This is the jaw that the angler's thumb works on a clip for rod tips of 2 to 5 mm. All positions are from the pivot pin's axis, forward being toward the lips.

The pin is 1.3 mm in diameter. The fixed jaw has a channel 9.2 mm wide outside; its walls end 3.2 mm ahead, and their tops, 2.6 mm above the pin, are to stop your jaw when it has opened by 28 degrees. Further forward its cheeks stand 16.8 mm apart inside. Its lip tops out 14.0 mm ahead and 1.3 mm below the pin, and your jaw closes on it. Notches in the cheeks hold a 2 mm tip centred 8 mm ahead and 1.3 mm below the pin; your jaw must press it down there, and thicker tips too.

A spring leg pushes up under the tail, 4.7 mm behind the pin, with up to 14 N. The thumb adds 15 N. We need 250,000 a year, for wet use.

A flat plate has no lugs for the pin and nothing that reaches down to the tips, so I turn the edge down all round the front and sides into a skirt. It continues round the corners, which a simple fold can't do. It is therefore pressed in one stroke from a developed blank of 0.5 mm DC01, then pierced for the pin and zinc-plated.

The lugs are part of the skirt, 10.5 mm wide outside, which leaves 0.15 mm a side over the channel. The head is 16.2 mm wide and passes between the cheeks with 0.3 mm a side. Below it the skirt has a straight edge from 6.2 to 12.3 mm ahead of the pin, so it meets thin and thick tips without a seat of its own.

At the waist the outline is hollow and the metal stretches as it turns down, so the skirt is only 1.4 mm deep there. The tail reaches 5.5 mm back: 66 N mm of spring then needs 12 N at its edge.

CAD program (CadQuery, mm):

```python
"""Moving jaw, drawn level: origin on the pin's axis, x toward the lips, y along the pin, z up. Shut, its lips dip by 16 degrees."""

from math import cos, radians, sin, tan
import cadquery as cq

JAW_T = 0.5
JAW_H = 4
PIN_HOLE_D = 1.4
SMALL_R = 0.3  # corners of cut edges
JAW_TAIL, JAW_FRONT = 5.5, 13.8
JAW_NECK_W, JAW_WAIST_W, JAW_HEAD_W = 10.5, 9.6, 16.2
JAW_NECK_X, JAW_WAIST_X, JAW_SHOULDER_X = 2.6, 4.6, 6.3
JAW_EDGE_R, JAW_CORNER_R, JAW_WAIST_R = 1, 1.8, 1.8
JAW_LUG_R, LUG_SLANT, LUG_BACK = 1.9, 10, 60  # the lug's front and rear edges lean by so many degrees
JAW_ARCH, JAW_HEEL, JAW_THROAT, JAW_LIP = 1.4, 3, 0.9, 1.3  # depths of the skirt below the inside of the jaw
JAW_HEEL_X, JAW_THROAT_X = 6.2, 12.3  # between them its straight edge presses the rod into a seat


def sloped(x, z, angle):
    """A point seen along the pin, turned about it so that +x dips by angle."""
    a = radians(angle)
    return x * cos(a) + z * sin(a), z * cos(a) - x * sin(a)


LUG_TIP = sloped(JAW_LUG_R / sin(radians(LUG_BACK + LUG_SLANT) / 2), 0, 90 - (LUG_BACK - LUG_SLANT) / 2)
SKIRT = [
    (-JAW_TAIL, LUG_TIP[1] + (JAW_TAIL + LUG_TIP[0]) / tan(radians(LUG_BACK)), JAW_CORNER_R),
    (*LUG_TIP, JAW_LUG_R),
    (LUG_TIP[0] + (JAW_H - JAW_ARCH - LUG_TIP[1]) * tan(radians(LUG_SLANT)), JAW_H - JAW_ARCH, JAW_WAIST_R),
    (JAW_WAIST_X, JAW_H - JAW_ARCH, JAW_EDGE_R),
    (JAW_HEEL_X, JAW_H - JAW_HEEL, JAW_T),
    (JAW_THROAT_X, JAW_H - JAW_THROAT, JAW_T),
    (JAW_FRONT - 1.5 * JAW_T, JAW_H - JAW_LIP, SMALL_R),
]


def near(face, x, y):
    return min(face.Vertices(), key=lambda v: (v.Center() - cq.Vector(x, y, 0)).Length)


def rounded(corners):
    """A closed wire through corners (x, y, radius)."""
    outline = cq.Wire.makePolygon([cq.Vector(x, y, 0) for x, y, _ in corners], close=True)
    face = cq.Face.makeFromWires(outline)
    for x, y, radius in corners:
        if radius:
            face = face.fillet2D(radius, [near(face, x, y)])
    return face.outerWire()


def both_sides(half):
    """Half an outline, closed by its mirror image across x."""
    return [(x, -y, r) for x, y, r in half] + half[::-1]


def jaw_form(inset):
    """Outside (inset 0) or inside (inset JAW_T) of the drawn jaw with a skirt of even depth, as a solid."""
    plan = [
        (-JAW_TAIL - inset, JAW_NECK_W / 2, 0),  # the inside stays open at the tail
        (JAW_NECK_X, JAW_NECK_W / 2, 2 * JAW_CORNER_R),
        (JAW_WAIST_X, JAW_WAIST_W / 2, JAW_WAIST_R),
        (JAW_SHOULDER_X, JAW_HEAD_W / 2, JAW_CORNER_R),
        (JAW_FRONT, JAW_HEAD_W / 2, JAW_CORNER_R),
    ]
    outline = rounded(both_sides(plan))
    if inset:
        outline = outline.offset2D(-inset)[0]
    return (
        cq.Workplane("XY")
        .add(outline)
        .toPending()
        .extrude(2 * JAW_H + JAW_T - inset)
        .faces(">Z")
        .edges("not <X")
        .fillet(JAW_EDGE_R - inset)
        .translate((0, 0, -JAW_H))
    )


front, above = JAW_FRONT + 1, JAW_H + 1

# The skirt's edge: lugs, cheeks and lip
skirt = (
    cq.Workplane("XY")
    .add(rounded([*SKIRT, (front, JAW_H - JAW_LIP, 0), (front, above, 0), (-JAW_TAIL, above, 0)]))
    .toPending()
    .extrude(JAW_HEAD_W, both=True)
    .rotate((0, 0, 0), (1, 0, 0), 90)
)
pin_hole = cq.Workplane("XZ").circle(PIN_HOLE_D / 2).extrude(JAW_HEAD_W, both=True)

result = jaw_form(0).cut(jaw_form(JAW_T)).intersect(skirt).cut(pin_hole)
```
